Two speed controllers and two plugs must slide into a hollow drone arm as one unit, from its tip. Design their carrier; 240 a year. Datum: x along the arm from the aircraft's centre, z above the ground.

- The arm's bore is 27 × 41.8 mm at the tip, centred at z = 182.5. It narrows to 20 mm wide at x = 198 and, inboard of that, to 17 mm wide, from z = 152.5 to 181.5.
- Controllers: 52 × 25 × 9 mm, on edge at x = 294, z = 182.5. Their outer faces must touch the arm's sides, pushed by a 36 × 16 mm foam pad between them. Plugs up to 16 mm high leave both ends.
- Root plugs: two side by side, each 5.5 × 16 mm and 9 mm long, meeting their sockets at x = 200, z = 171.5. Mating takes about 30 N along x. Their leads are already soldered. Their noses enter the sockets by 6 mm; the sockets, of the same section, stand 6 mm out of a block that ends at x = 194.
- The motor pod ends in a step whose underside is at z = 168.5, reaching to x = 351. M2.5 screws go up into it at x = 347, y = ±9.7.
- Out of sight, damp at times.

Plug pockets, rails and screw seats in one slim piece suit sintered PA12, which also insulates. It is built lying on its keel and left unpainted, since nobody sees it.

The backbone is a T: a keel 10 mm wide and an upright web, both 1.5 mm thick. The web has a window for the foam pad, so the pad pushes the controllers and not the carrier. Rails and end stops 16 mm wide hold the controllers along and up, yet leave their outer faces free to touch the arm. The stops are open for 17 mm, where the plugs pass.

The nose is 16.4 × 19 mm, which the 17 mm neck guides sideways. It runs 5.5 mm past the mating face as a shroud round the sockets. The plugs' noses reach 6 mm, so they meet the sockets 0.5 mm before the shroud does: at first only the neck and the carrier's own straightness aim them, and the shroud steadies them on the rest of the way. A 4 mm slit lets the soldered leads slip in from above. The pocket is open toward the sockets, so the plugs are potted in it with silicone, which holds them when the arm is pulled off. Two cheeks, 26 mm long, carry the 30 N from nose to keel and web.

At the other end a solid block fills the bore under the pod's step. The screw heads sit in wells with 3 mm of nylon above them.

The model, in build123d:

```python
"""Drive sled. Carries an arm's two speed controllers, its root plugs and the leads between them. It is screwed to the pod, and both slide in from the arm's tip as one."""

from build123d import *

UP, DOWN = (Align.CENTER, Align.CENTER, Align.MIN), (Align.CENTER, Align.CENTER, Align.MAX)
CLEAR = {2: 2.4, 2.5: 2.9, 3: 3.4, 4: 4.5}  # for screws, by thread
GAP = 0.15  # each side of a sintered piece that slides over another
TIE_X, TIE_Y, TIE_SEAT, TIE_WELL = 347, 9.7, 165.5, 5  # two screws draw the drive sled and both halves of the spigot together
CRANK = (186, 270)
ARM_R = 6
ROOT_W, ROOT_H, ROOT_Z = 24, 37, 167
TIP_W, TIP_H, TIP_Z = 31, 45, 182.5
ARM_SIDE = 2
ARM_FLANGE = 1.6
ARM_INNER_R = 4
ESC, ESC_X, ESC_PAD = (52, 25, 9), 294, (36, 16, 12)  # a foam pad between two speed controllers presses their lids on the arm's walls, which the rotors cool
XT30 = (5.5, 16)
XT30_LENGTH = (13, 9)
XT30_X, XT30_Z = 200, 171.5  # two pairs mate here as the arm slides on
SLED_WALL, SLED_KEEL, SLED_CRADLE = 1.5, 10, 16  # the drive sled, and the widths of its keel and of the controllers' cradle
SLED_NOSE, SLED_SHROUD, SLED_SLIT = (16.4, 19, 3), 5.5, 4  # holds both root plugs and enters the arm's neck; their leads slip in through the slit
SLED_GUSSET = 26  # two cheeks lead the plugs' force from the nose into keel and web
TANG_X, TANG_TOP = (334, 351), 168.5  # the sled's end lies in a step under the pod's spigot


def between(a, b, share):
    return a + (b - a) * share


def rounded_section(x, width, bottom, top, corner, wall=0.0):
    """A rounded rectangle across x."""
    with BuildSketch(Plane.YZ.offset(x)) as section:
        with Locations((0, (bottom + top) / 2)):
            RectangleRounded(width - 2 * wall, top - bottom - 2 * wall, corner - wall)
    return section.sketch.face()


def facing(point, way):
    """A place whose z axis points the given way."""
    return Location(Plane(origin=point, z_dir=way))


def arm_section(x, hollow=False, inset=0.0):
    """The arm's outline at x, or that of its bore; the crank eases from the root's to the tip's."""
    t = min(max((x - CRANK[0]) / (CRANK[1] - CRANK[0]), 0), 1)
    t = t * t * (3 - 2 * t)
    side, flange, corner = (ARM_SIDE + inset, ARM_FLANGE + inset, ARM_INNER_R - inset) if hollow else (0, 0, ARM_R)
    z, height = between(ROOT_Z, TIP_Z, t), between(ROOT_H, TIP_H, t)
    return rounded_section(x, between(ROOT_W, TIP_W, t) - 2 * side, z - height / 2 + flange, z + height / 2 - flange, corner)


def across_arm(x, y=0.0, z=ROOT_Z):
    """A place whose z points out along the arm and whose y points up."""
    return Location(Plane((x, y, z), x_dir=(0, 1, 0), z_dir=(1, 0, 0)))


def sled_nose():
    """z = 0 is where the plugs meet their sockets."""
    with BuildPart() as nose:
        with BuildSketch(Plane.XY.offset(-SLED_SHROUD)):
            RectangleRounded(*SLED_NOSE)
        extrude(amount=SLED_SHROUD + XT30_LENGTH[1] + SLED_WALL)
        with Locations((0, 0, XT30_LENGTH[1])):
            Box(2 * XT30[0] + 2 * GAP, XT30[1] + 2 * GAP, 2 * XT30_LENGTH[1], align=DOWN, mode=Mode.SUBTRACT)
            Box(2 * XT30[0] - SLED_WALL, XT30[1] - SLED_WALL, 2 * SLED_WALL, mode=Mode.SUBTRACT)
        chamfer(nose.faces().sort_by(Axis.Z)[0].edges(), 0.5)
        Box(SLED_SLIT, SLED_NOSE[1], 4 * XT30_LENGTH[1], align=(Align.CENTER, Align.MIN, Align.CENTER), mode=Mode.SUBTRACT)
    return nose.part


start, floor = XT30_X + XT30_LENGTH[1] + SLED_WALL, XT30_Z - SLED_NOSE[1] / 2
length, height = ESC[0] + 2 * GAP, ESC[1] + 2 * GAP
with BuildPart() as cradle:  # rails and end stops; the controllers' plugs pass between the stops
    with Locations((ESC_X, 0, TIP_Z)):
        Box(length + 2 * SLED_WALL, SLED_CRADLE, height + 2 * SLED_WALL)
        Box(length, SLED_CRADLE, height, mode=Mode.SUBTRACT)
        Box(2 * length, SLED_CRADLE, XT30[1] + 1, mode=Mode.SUBTRACT)
with BuildPart() as gussets:
    with BuildSketch(Plane.YZ.offset(start)):
        with Locations((0, XT30_Z)):
            RectangleRounded(*SLED_NOSE)
            RectangleRounded(SLED_NOSE[0] - 2 * SLED_WALL, SLED_NOSE[1] - 2 * SLED_WALL, SLED_NOSE[2] - SLED_WALL, mode=Mode.SUBTRACT)
    extrude(amount=SLED_GUSSET)
    split(bisect_by=Plane((start + SLED_GUSSET, 0, floor + SLED_NOSE[2]), z_dir=(1, 0, 2.5)), keep=Keep.BOTTOM)
with BuildPart() as sled:
    extrude(arm_section(TANG_X[0], True, GAP), amount=TANG_X[1] - TANG_X[0], dir=(1, 0, 0))
    chamfer(sled.faces().sort_by(Axis.X)[0].edges(), 0.8)
    split(bisect_by=Plane.XY.offset(TANG_TOP), keep=Keep.BOTTOM)
    with Locations([facing((TIE_X, side * TIE_Y, TIE_SEAT), (0, 0, -1)) for side in (-1, 1)]):
        Cylinder(TIE_WELL / 2, TIP_H, align=UP, mode=Mode.SUBTRACT)
        Cylinder(CLEAR[2.5] / 2, TIP_H, mode=Mode.SUBTRACT)
    with Locations((start, 0, floor)):  # keel
        Box(TANG_X[0] + 1 - start, SLED_KEEL, SLED_WALL, align=(Align.MIN, Align.CENTER, Align.MIN))
    with BuildSketch(Plane.XZ):  # web, with a window for the controllers' pad
        top = TIP_Z + height / 2
        Polygon((start, floor), (TANG_X[0], floor), (TANG_X[0], top), (ESC_X - length / 2 - SLED_WALL, top), (ESC_X - length, XT30_Z), (start + XT30[1] / 2, XT30_Z), (start, floor + SLED_WALL), align=None)
        with Locations((ESC_X, TIP_Z)):
            RectangleRounded(ESC_PAD[0] + 2 * GAP, ESC_PAD[1] + 2 * GAP, 2, mode=Mode.SUBTRACT)
    extrude(amount=SLED_WALL / 2, both=True)
    with Locations(across_arm(XT30_X, 0, XT30_Z)):
        add(sled_nose())
    add([gussets.part, cradle.part])

result = sled.part
```
